- Job: fixed column that carries the turning torso of a two-armed robot and takes its cables in. 200 a year.
- Datum: waist axis, on the cell's floor plate; x forward, z up.
- Floor plate: M12 bolts at x = 75 and -165, y = ±120; 8 mm pins at (-175, 60) and (85, -60). Stay within 320 mm square round x = -45.
- Waist actuator: drops in from above and seats at z = 695; body 118 mm, flange 142 mm, eight M6 on a 131 mm circle, a 5 mm pin. It reaches 59 mm below its seat.
- Torso turns above z = 731.
- Connector panel: 160 × 220 mm, centred at x = -136, z = 150, facing rearward and 11° up; eight M5 at (±48, ±103) and (±73, ±33) on it.
- Three cable bundles rise inside. Their bracket takes two M4 at (±24, 90) on the panel's plane, 7 mm deeper than its seat, with an M4 earth screw each side at (±38, 90).
- Works' earth lead: M6 in bare metal on the foot's right side, at x = -90, z = 14.
- Stops in the cell: at y = -143 from x = -165 to -135, and at x = 98 from y = 65 to 115.
- Waist's zero gauge: lies on a face at x = 96.5; 8 mm pin at y = 0, z = 717, two M4 at y = ±8, z = 702.
- Load: 530 N m tilting, 430 N m turning. 50 kg at most.

The mass allowance permits iron, and one cored sand casting gives the column, foot and panel niche together. Above 480 mm the column is a round tube, 171 mm across with a 10 mm wall. There 530 N m gives 530,000 / 192,000 mm³ = 2.8 MPa, so stiffness and casting set the wall, not strength.

Below that it flares to the rear and sides, which makes room for the panel and spreads into the 280 mm foot. The front stays upright. The panel lies in a niche, so its sockets don't stand out past the niche's rim.

The foot is relieved by 4 mm between four corner pads, so it rests at the bolts and only the pads need to be flat. At the top, a 14 mm ledge takes the actuator's M6 threads right through, and a 145 mm recess clears its flange. A lug on the front has a reamed 8 mm hole for the gauge that finds the waist's zero.

The model, in FreeCAD:

```python
"""Pedestal."""

import math
import FreeCAD as App
import Part
from FreeCAD import Vector

SEAM_HEIGHT = 730
PITCH = {4: 0.7, 5: 0.8, 6: 1}
STOCK = 2
LEAD_IN = 0.5
WAIST_OD, WAIST_BODY = 142, 118
WAIST_BOLT, WAIST_BOLTS, WAIST_BOLT_CIRCLE, WAIST_PIN = 6, 8, 131, 5
FOOT, FOOT_BACK, FOOT_THICKNESS, FOOT_CORNER, FOOT_RELIEF = 280, 45, 24, 20, 4
FOOT_PITCH, FOOT_HOLE, FOOT_OPENING = 240, 14, 75
FOOT_SEAT, FOOT_SEAT_REACH, FOOT_SEAT_RADIUS = 20, 13, 6.35  # milled seats for M12 washers on the drafted foot
FOOT_PINS, FOOT_PIN = ((-130, -60), (130, 60)), 8
FOOT_PAD = ((40, 150), (40, 125), (100, 80), (150, 80), (150, 150))
DATUM_FROM, DATUM_TO, DATUM_ASIDE = -165, -135, 143  # a pad on the foot's right side, for a stop in the cell
FRONT_DATUM = (65, 115)  # and one on its front, as far from the foot's middle
MAIN_EARTH, MAIN_EARTH_AT = 6, (-90, -FOOT / 2, 14)  # the works' earth lead, 5.5 mm2, is bolted to the foot's milled, bare side
COLUMN_R, COLUMN_WALL, FLARE_TOP, FOOT_BLEND = 85.5, 10, 480, 3
FLARE_REAR, FLARE_ASIDE, FLARE_FULLNESS = 177, 134, (2.4, 3)
WAIST_SEAT, WAIST_LEDGE = 695, 14
LUG_WIDTH, LUG_HEIGHT, LUG_PROUD, LUG_HOLE = 36, 40, 11, 8
LUG_HOLE_DOWN, LUG_THREADS_DOWN, LUG_THREAD_PITCH = 13, 28, 16
PANEL_LEAN, PANEL_CENTRE = 11, (-136, 0, 150)
NICHE_DEPTH, NICHE_RIM, NICHE_FLOOR, NICHE_PLAY = 18, 12, 16, 1  # the sockets stay within the niche's rim
PANEL_SIZE = (160, 220)
PANEL_CORNER = 24
PANEL_WINDOW = (132, 192)
PANEL_SCREWS = [(way * x, y) for way in (1, -1) for x, y in ((48, 103), (73, 33), (73, -33), (48, -103))]
BRACKET_Y = 79
BRACKET_TAB, BRACKET_POCKET, BRACKET_SUNK, BRACKET_SCREWS = (92, 13), (120, 20), 7, ((-24, 90), (24, 90))  # on the window's upper rim
PEDESTAL_EARTHS = {"waist": (38, 90), "strap": (-38, 90)}


def polar(radius, angle):
    return radius * math.cos(math.radians(angle)), radius * math.sin(math.radians(angle))


def circle_of(diameter, count, start=0):
    return [polar(diameter / 2, start + 360 * k / count) for k in range(count)]


def plane(origin, x_dir, z_dir):
    x_dir, z_dir = Vector(*x_dir), Vector(*z_dir)
    return App.Placement(Vector(*origin), App.Rotation(x_dir, z_dir.cross(x_dir), z_dir, "ZXY"))


def level(z, way=1):
    """A face square to z that looks up or down."""
    return plane((0, 0, z), (1, 0, 0), (0, 0, way))


def placed(shape, place):
    return shape.transformed(place.toMatrix())


def broken(points):
    """A polygon; a third number rounds that corner."""
    corners = []
    for n, (x, y, *size) in enumerate(points):
        corner = Vector(x, y, 0)
        if not size:
            corners.append((corner, None, corner))
            continue
        r = size[0]
        before, after = points[n - 1], points[(n + 1) % len(points)]
        back = (Vector(before[0], before[1], 0) - corner).normalize()
        ahead = (Vector(after[0], after[1], 0) - corner).normalize()
        half = back.getAngle(ahead) / 2
        reach = r / math.tan(half)
        middle = corner + (back + ahead).normalize() * (r / math.sin(half) - r)
        corners.append((corner + back * reach, middle, corner + ahead * reach))
    edges = []
    for n, (start, middle, end) in enumerate(corners):
        if middle is not None:
            edges.append(Part.Arc(start, middle, end).toShape())
        edges.append(Part.LineSegment(end, corners[(n + 1) % len(corners)][0]).toShape())
    return Part.Face(Part.Wire(edges))


def rounded(width, height, corner, y=0):
    """A rectangle with round corners, its middle at (0, y)."""
    w, h = width / 2, height / 2
    return broken([(-w, y - h, corner), (w, y - h, corner), (w, y + h, corner), (-w, y + h, corner)])


def prism(face, bottom, height):
    return face.translated(Vector(0, 0, bottom)).extrude(Vector(0, 0, height))


def oval(z, rear, front, half, powers):
    """A level section; fullness 2 is an ellipse, more is squarer; (front, rear) if they differ."""
    points = []
    for c, s in circle_of(2, 36):
        reach, n = (front, powers[0]) if c > 0 else (-rear, powers[1])
        r = (abs(c) ** n + abs(s) ** n) ** (-1 / n)
        points.append(Vector(reach * r * c, half * r * s, z))
    curve = Part.BSplineCurve()
    curve.interpolate(Points=points, PeriodicFlag=True, Parameters=[float(k) for k in range(37)])
    return Part.Wire([curve.toShape()])


def machine(part, cuts):
    """Takes round features out of the part, sunk from a plane that looks out of the metal.
    drill, "tap through" and "ream through" pass a wall; tap, ream and "ream to depth" are blind; bore and seat (H7) open out a cast hole."""
    for kind, place, d, depth, spots in cuts.values():
        r, outline = d / 2, [(0, 0), (d / 2, 0)]
        if kind == "seat":
            outline[1:] = [(r + LEAD_IN, 0), (r, -LEAD_IN)]
        outline.append((r, -depth))
        if kind in ("tap", "ream"):
            drill = d - PITCH[d] if kind == "tap" else round(d - 0.2, 1)
            drilled = depth + (2.5 * PITCH[d] if kind == "tap" else 1)
            outline += [(drill / 2, -depth), (drill / 2, -drilled), (0, -drilled - drill / 2 / math.tan(math.radians(70)))]
        else:
            outline.append((0, -depth))
        face = Part.Face(Part.makePolygon([Vector(x, 0, z) for x, z in outline + outline[:1]]))
        tool = face.revolve(Vector(0, 0, 0), Vector(0, 0, 1), 360)
        part = part.cut([placed(tool.translated(Vector(x, y, 0)), place) for x, y in spots])
    return part


PANEL = plane(PANEL_CENTRE, (0, -1, 0), App.Rotation(Vector(0, 1, 0), PANEL_LEAN).multVec(Vector(-1, 0, 0)))
BRACKET_SEAT = PANEL * App.Placement(Vector(0, 0, -BRACKET_SUNK), App.Rotation())


def column(inset, bottom, top):
    """Round above, flared to the sides and the rear below."""
    sections = []
    for z in (bottom + (top - bottom) * n / 14 for n in range(15)):
        flare = max(FLARE_TOP - z, 0) / (FLARE_TOP - FOOT_THICKNESS)
        rear, half = (COLUMN_R + (size - COLUMN_R) * flare - inset for size in (FLARE_REAR, FLARE_ASIDE))
        sections.append(oval(z, -rear, COLUMN_R - inset, half, tuple(2 + (n - 2) * flare for n in FLARE_FULLNESS)))
    return Part.makeLoft(sections, True, False, False, 8)


def panel_outline(grow):
    return rounded(PANEL_SIZE[0] + 2 * grow, PANEL_SIZE[1] + 2 * grow, PANEL_CORNER + grow)


def niche(*rows):
    """Each row: how much wider than the panel, and how far to the rear of its seat."""
    wires = [placed(panel_outline(grow), PANEL).translated(Vector(-out, 0, 0)).OuterWire for grow, out in rows]
    return Part.makeLoft(wires, True, True)


def lug_section(inset, out):
    half, top, bottom, corner = LUG_WIDTH / 2 - inset, -2 - inset, -LUG_HEIGHT + inset, 16 - inset
    face = broken([(-half, top), (half, top), (half, bottom, corner), (-half, bottom, corner)])
    return placed(face, plane((COLUMN_R - 6 + out, 0, SEAM_HEIGHT), (0, 1, 0), (1, 0, 0))).OuterWire


def pedestal_skin():
    """As cast; it parts at x = 0."""
    front, rear, side, lean = FOOT / 2 - FOOT_BACK, -FOOT / 2 - FOOT_BACK, FOOT / 2 + 1, math.tan(math.radians(1.1))
    corners = [(rear, side + rear * lean, FOOT_CORNER), (0, side), (front, side - front * lean, FOOT_CORNER)]
    foot = broken([*corners, *[(x, -y, *r) for x, y, *r in corners[::-1]]])
    rib = broken([(DATUM_FROM - 4, 6 - side), (DATUM_FROM, -DATUM_ASIDE - STOCK), (0, DATUM_FROM * lean - DATUM_ASIDE - STOCK), (FOOT_BACK, 6 - side)])  # milled down to the datum pad
    near, far, pad = *FRONT_DATUM, DATUM_ASIDE - FOOT_BACK + STOCK
    front_pad = broken([(front - 1, near - 4), (pad, near + STOCK), (pad, far - STOCK), (front - 1, far + 4)])
    skin, rib, front_pad = (prism(face, -10, FOOT_THICKNESS + 20) for face in (foot, rib, front_pad))
    skin = skin.fuse(rib).fuse(front_pad).removeSplitter()
    drafted = [(rear - 1, FOOT_THICKNESS + rear * lean + 1), (0, FOOT_THICKNESS + 1), (pad + 1, FOOT_THICKNESS - pad * lean + 1),
               (pad + 1, -STOCK - 1), (0, -STOCK + rear * lean), (rear - 1, -STOCK)]
    outline = Part.makePolygon([Vector(x, -FOOT, z) for x, z in drafted + drafted[:1]])
    skin = skin.common(Part.Face(outline).extrude(Vector(0, 2 * FOOT, 0)))

    skin = skin.fuse(column(0, FOOT_THICKNESS - 8, SEAM_HEIGHT + STOCK)).removeSplitter()
    # the curved edges low down are where the column meets the foot
    blend = [e for e in skin.Edges if isinstance(e.Curve, Part.BSplineCurve) and e.BoundBox.ZMax < 2 * FOOT_THICKNESS]
    skin = skin.makeFillet(FOOT_BLEND, blend)

    skin = skin.fuse(niche((NICHE_RIM, NICHE_DEPTH), (NICHE_RIM + 3, -55))).removeSplitter()
    skin = skin.cut(niche((NICHE_PLAY + 1.5, STOCK), (NICHE_PLAY + 5, NICHE_DEPTH + 1)))
    length = LUG_PROUD + 6
    lug = Part.makeLoft([lug_section(0, 0), lug_section(length * math.tan(math.radians(3)), length)], True, True)
    return skin.fuse(lug).removeSplitter()


def pedestal_room():
    room = column(COLUMN_WALL, FOOT_THICKNESS - 6, WAIST_SEAT - WAIST_LEDGE)
    room = room.cut(niche((NICHE_RIM + 2, NICHE_DEPTH), (NICHE_RIM - 7, -NICHE_FLOOR)))
    bore, mouth = WAIST_BODY / 2 - STOCK, WAIST_OD / 2 - 0.5
    room = room.fuse(Part.makeCylinder(bore, 20 + STOCK, Vector(0, 0, WAIST_SEAT - 20)))
    room = room.fuse(Part.makeCylinder(mouth, SEAM_HEIGHT + 3 - WAIST_SEAT - STOCK, Vector(0, 0, WAIST_SEAT + STOCK)))
    room = room.fuse(Part.makeCylinder(FOOT_OPENING / 2, 2 * FOOT_THICKNESS, Vector(-FOOT_BACK, 0, -FOOT_THICKNESS)))
    window = prism(rounded(*PANEL_WINDOW, 10), STOCK + 1, -60)
    tab = prism(rounded(BRACKET_TAB[0], 2 * BRACKET_TAB[1], 4, PANEL_WINDOW[1] / 2), STOCK + 1, -60)
    return room.fuse(placed(window.cut(tab), PANEL)).removeSplitter()


def pedestal_cuts():
    bolts = [(x * FOOT_PITCH / 2 - FOOT_BACK, y * FOOT_PITCH / 2) for x in (1, -1) for y in (1, -1)]
    lug = plane((COLUMN_R + LUG_PROUD, 0, 0), (0, 1, 0), (1, 0, 0))
    middle = [(0, 0)]
    return {"top face": ("bore", level(SEAM_HEIGHT + STOCK + 1), 2 * COLUMN_R + 6, STOCK + 1, middle),
            "flange recess": ("bore", level(SEAM_HEIGHT), WAIST_OD + 3, SEAM_HEIGHT - WAIST_SEAT, middle),
            "pilot bore": ("seat", level(WAIST_SEAT), WAIST_BODY, WAIST_LEDGE, middle),
            "actuator threads": ("tap through", level(WAIST_SEAT), WAIST_BOLT, WAIST_LEDGE, circle_of(WAIST_BOLT_CIRCLE, WAIST_BOLTS)),
            "actuator pin hole": ("ream through", level(WAIST_SEAT), WAIST_PIN, WAIST_LEDGE, circle_of(WAIST_BOLT_CIRCLE, 1, 180 / WAIST_BOLTS)),
            "bolt holes": ("drill", level(0, -1), FOOT_HOLE, FOOT_THICKNESS, bolts),
            "locating holes": ("ream to depth", level(0, -1), FOOT_PIN, 10, [(x - FOOT_BACK, y) for x, y in FOOT_PINS]),
            "panel threads": ("tap", PANEL, 5, 10.5, PANEL_SCREWS),
            "bracket threads": ("tap through", BRACKET_SEAT, 4, NICHE_FLOOR - BRACKET_SUNK, (*BRACKET_SCREWS, *PEDESTAL_EARTHS.values())),
            "main earth thread": ("tap", plane(MAIN_EARTH_AT, (-1, 0, 0), (0, -1, 0)), MAIN_EARTH, 2 * MAIN_EARTH + 1, middle),
            "gauge threads": ("tap", lug, 4, 8, [(way * LUG_THREAD_PITCH / 2, SEAM_HEIGHT - LUG_THREADS_DOWN) for way in (1, -1)]),
            "zero hole": ("ream to depth", lug, LUG_HOLE, 10, [(0, SEAM_HEIGHT - LUG_HOLE_DOWN)])}


def foot_pads():
    return [[(sx * x - FOOT_BACK, sy * y) for x, y in FOOT_PAD] for sx in (1, -1) for sy in (1, -1)]


def datum_relief():
    outside = -DATUM_ASIDE - 22
    return broken([(DATUM_FROM - 12, outside, 8), (FOOT_BACK, outside, 8), (FOOT_BACK, -FOOT / 2, 8), (DATUM_TO + 5, -FOOT / 2, 8), (DATUM_TO, -DATUM_ASIDE), (DATUM_FROM - 12, -DATUM_ASIDE, 8)])


def bracket_pocket():
    return rounded(*BRACKET_POCKET, 7, BRACKET_Y + BRACKET_POCKET[1] / 2)


def washer_seat(x, y, depth):
    r, left, right = FOOT_SEAT_RADIUS, x - 2 * FOOT_SEAT_REACH, x + 2 * FOOT_SEAT_REACH
    low, mid, high = FOOT_SEAT, FOOT_SEAT + r, FOOT_SEAT + 2 * r
    edges = [Part.LineSegment(Vector(left, y, low), Vector(right, y, low)),
             Part.Arc(Vector(right, y, low), Vector(right + r, y, mid), Vector(right, y, high)),
             Part.LineSegment(Vector(right, y, high), Vector(left, y, high)),
             Part.Arc(Vector(left, y, high), Vector(left - r, y, mid), Vector(left, y, low))]
    return Part.Face(Part.Wire([e.toShape() for e in edges])).extrude(Vector(0, depth, 0))


relief = Part.makeBox(FOOT + 10, FOOT + 10, 20, Vector(-FOOT_BACK - FOOT / 2 - 5, -FOOT / 2 - 5, FOOT_RELIEF - 20))
for pad in foot_pads():
    relief = relief.cut(prism(broken(pad), 0, FOOT_RELIEF))

pedestal = pedestal_skin()
pedestal = pedestal.cut(pedestal_room())
pedestal = pedestal.cut(relief)
pedestal = pedestal.cut(prism(datum_relief(), -FOOT_THICKNESS - STOCK, 2 * (FOOT_THICKNESS + STOCK)))
pedestal = pedestal.cut(Part.makeBox(2 * STOCK, FOOT, 2 * (FOOT_THICKNESS + STOCK), Vector(DATUM_ASIDE - FOOT_BACK, -FOOT / 2, -FOOT_THICKNESS - STOCK)))
pedestal = pedestal.cut(placed(prism(panel_outline(NICHE_PLAY), 0, STOCK + 0.5), PANEL))
pedestal = pedestal.cut(placed(prism(bracket_pocket(), 0, BRACKET_SUNK), BRACKET_SEAT))
for side in (1, -1):
    for way in (1, -1):
        x = way * (FOOT_PITCH / 2 + FOOT_SEAT_REACH) - FOOT_BACK
        pedestal = pedestal.cut(washer_seat(x, side * (FOOT_PITCH / 2 - FOOT_SEAT_REACH), side * 40))
pedestal = machine(pedestal, pedestal_cuts())

result = pedestal.removeSplitter()
Part.show(result)
```
